This body holds two crimped sockets at the end of a live 50 V cable. Datum: x = 0 at its shoulder, forward positive; z across the poles.

- Mating shroud: opening 3.65 x 5.85, from x 2.5 to its floor at x 8, with a keyway 1.8 wide in one broad side. Its 0.64 square posts start at x 3.5, at z 1.57 and -0.97. Upside-down mating must be blocked before they touch.
- Two latch tongues, 3.4 wide, reach x -3.4 at z ±(3.6 to 4.45). Their hooks rise to ±5.05 with holding faces at x -1.65, and move 0.8 inwards to release.
- Sockets: 2.0 x 1.65, at z ±1.27, from x -8.75 to 7.25, entering from behind. Side lances spring out to 3.0 overall at x -4.75.
- A 12 bore adhesive-lined shrink tube covers the body from x 0 back and passes on the cable's pull.

Pull is 22 N; UL 94 V-0; 10,000 a year.

I mould it flat in PA6 V0. A rear slide forms the socket cavities and a front one the latch channels.

The nose is 3.5 x 5.7 mm and 8 mm long, so it has 0.15 mm of play in the shroud and bottoms on its floor. A key 1.4 mm wide ends square, 0.6 mm behind the tip. Turned over, it stops the nose at 0.6 mm, while the posts begin 1.0 mm inside.

Cavities of 2.4 x 2.1 mm leave 0.44 mm of plastic between the poles. Windows in their sides let the lances spring out and hold.

The hooks sit behind ledges 1.5 mm long; at 22 N they bear with 22 / (2 × 3.4 × 0.5) = 6.5 MPa. Two notches, 1.6 mm long and 0.6 mm deep, give the tube's lining something to grip besides the bond.

Left to itself, that lining can also run into the windows behind the ledges, 2.1 mm long, where the hooks pass only 0.15 mm under the tube, and then they can't latch. So I have the tube shrunk over a non-stick dummy of the latch tongues. Its hooks fill the windows' length up to z ±5.2 and are 3.7 mm wide, which still passes the channels and leaves the real hooks 0.15 mm a side. The dummy is squeezed and drawn out once the lining has set.

CAD program (CadQuery, mm):

```python
"""Socket housing."""

import cadquery as cq

DRAFT = 0.5
PLAY = 0.05
SOCKET_FORK = dict(t=0.25, r=0.5, w=2, start=9, root=12.5, leaf=2.6, gap=0.28, flare=0.6)
SOCKET_L = 16
LANCE_L = 5
LANCE_W = 0.65
PITCH = 2.54
POST_OFFSET = 0.3
BODY_L, BODY_T, BODY_H, BODY_R = 12.5, 5.7, 10.4, 0.6
POCKET_X = -9
POCKET_T = 4.4
POCKET_H = 7.6
NOTCH_X = -11
NOTCH_L = 1.6
NOTCH_H = 0.6
SNOUT_L, SNOUT_T, SNOUT_H, FRONT_WALL, KEY_L, KEY_W, KEY_H = 8, 3.5, 5.7, 0.7, 7.4, 1.4, 0.8
CAVITY_T, CAVITY_H, CAVITY_MOUTH, POST_HOLE, POST_FUNNEL = 2.4, 2.1, 0.6, 1.2, 1.5
LEDGE_X, LEDGE_Z, HOOK_WINDOW, CHANNEL_L, CHANNEL_T, LEAD_IN = -1.5, 4.55, 2.1, 4.3, 3.8, 0.3
SOCKET_X = SNOUT_L - FRONT_WALL - PLAY - SOCKET_L
LANCE_X = SOCKET_X + SOCKET_FORK["start"] - LANCE_L
POLES = (PITCH / 2, -PITCH / 2)
POSTS = [z + POST_OFFSET for z in POLES]


def duct(x0, x1, centres, w, h, taper=DRAFT):
    """Rectangles w x h about each (y, z) at x0, drawn to x1 and narrowing by the taper."""
    return cq.Workplane("YZ", origin=(x0, 0, 0)).pushPoints(centres).rect(w, h).extrude(x1 - x0, taper=taper)


def socket_cavities():
    """Pocket where the cores part, and a cavity for each socket, with a funnel for its leaves and lances."""
    mouth = cq.Sketch().rect(POCKET_T, POCKET_H).vertices().fillet(BODY_R)
    pocket = cq.Workplane("YZ", origin=(-BODY_L, 0, 0)).placeSketch(mouth).extrude(POCKET_X + BODY_L, taper=DRAFT)
    funnel = (
        cq.Workplane("XY")
        .polyline([
            (POCKET_X, -CAVITY_T / 2 - CAVITY_MOUTH),
            (POCKET_X + 3 * CAVITY_MOUTH, 0),
            (POCKET_X, CAVITY_T / 2 + CAVITY_MOUTH),
        ])
        .close()
        .extrude(CAVITY_H / 2, both=True)
    )
    cavities = duct(POCKET_X, SNOUT_L - FRONT_WALL, [(0, z) for z in POLES], CAVITY_T, CAVITY_H)
    return [pocket, *[funnel.translate((0, 0, z)) for z in POLES], cavities]


def latch_channels():
    """A channel for each latch tongue, and the lead-in at its mouth."""
    h = LEDGE_Z - SNOUT_H / 2
    return [
        duct(0, -CHANNEL_L, [(0, side * (LEDGE_Z - h / 2)) for side in (1, -1)], CHANNEL_T, h),
        duct(0, -LEAD_IN - PLAY, [(0, side * (LEDGE_Z + LEAD_IN - h / 2)) for side in (1, -1)], CHANNEL_T + 2 * LEAD_IN, h, 45),
    ]


def notches():
    """Two notches across the socket housing, which the shrink tube's lining fills."""
    return duct(NOTCH_X, NOTCH_X + NOTCH_L, [(0, side * (BODY_H - NOTCH_H) / 2) for side in (1, -1)], BODY_T, NOTCH_H, 0)


part = (
    cq.Workplane("YZ")
    .rect(BODY_T, BODY_H)
    .extrude(-BODY_L)
    .edges("|X")
    .fillet(BODY_R)
    .union(duct(0, SNOUT_L, [(0, 0)], SNOUT_T, SNOUT_H))
    .faces(">X")
    .edges()
    .chamfer(LEAD_IN)
)

# the key's square end meets the mouth of a shroud that is turned over
key = cq.Workplane("XY", origin=(0, SNOUT_T / 2, 0)).box(KEY_L, 2 * KEY_H, KEY_W, centered=(False, True, True))
part = part.union(key)

# latch ledges; a dummy keeps the lining out of the windows behind them while the tube is shrunk
ledges = (
    cq.Workplane("XZ")
    .pushPoints([(LEDGE_X - HOOK_WINDOW / 2, side * (LEDGE_Z - PLAY + BODY_H / 2)) for side in (1, -1)])
    .rect(HOOK_WINDOW, BODY_H)
    .extrude(BODY_T, both=True)
)
part = part.cut(ledges)

for tool in [notches(), *socket_cavities(), *latch_channels()]:
    part = part.cut(tool)

for z in POSTS:
    part = part.cut(
        cq.Workplane(obj=cq.Solid.makeCone(
            POST_HOLE / 2, POST_FUNNEL / 2, FRONT_WALL,
            pnt=cq.Vector(SNOUT_L - FRONT_WALL, 0, z), dir=cq.Vector(1, 0, 0),
        ))
    )

# lance windows, which the shrink tube seals all round
for z in POLES:
    window = cq.Workplane("XY", origin=(LANCE_X - 3 * PLAY, 0, z + CAVITY_H / 2 - 2 * LANCE_W)).box(
        3 * PLAY - FRONT_WALL - LANCE_X, BODY_T, 2 * LANCE_W, centered=(False, True, False)
    )
    part = part.cut(window)

result = part
```
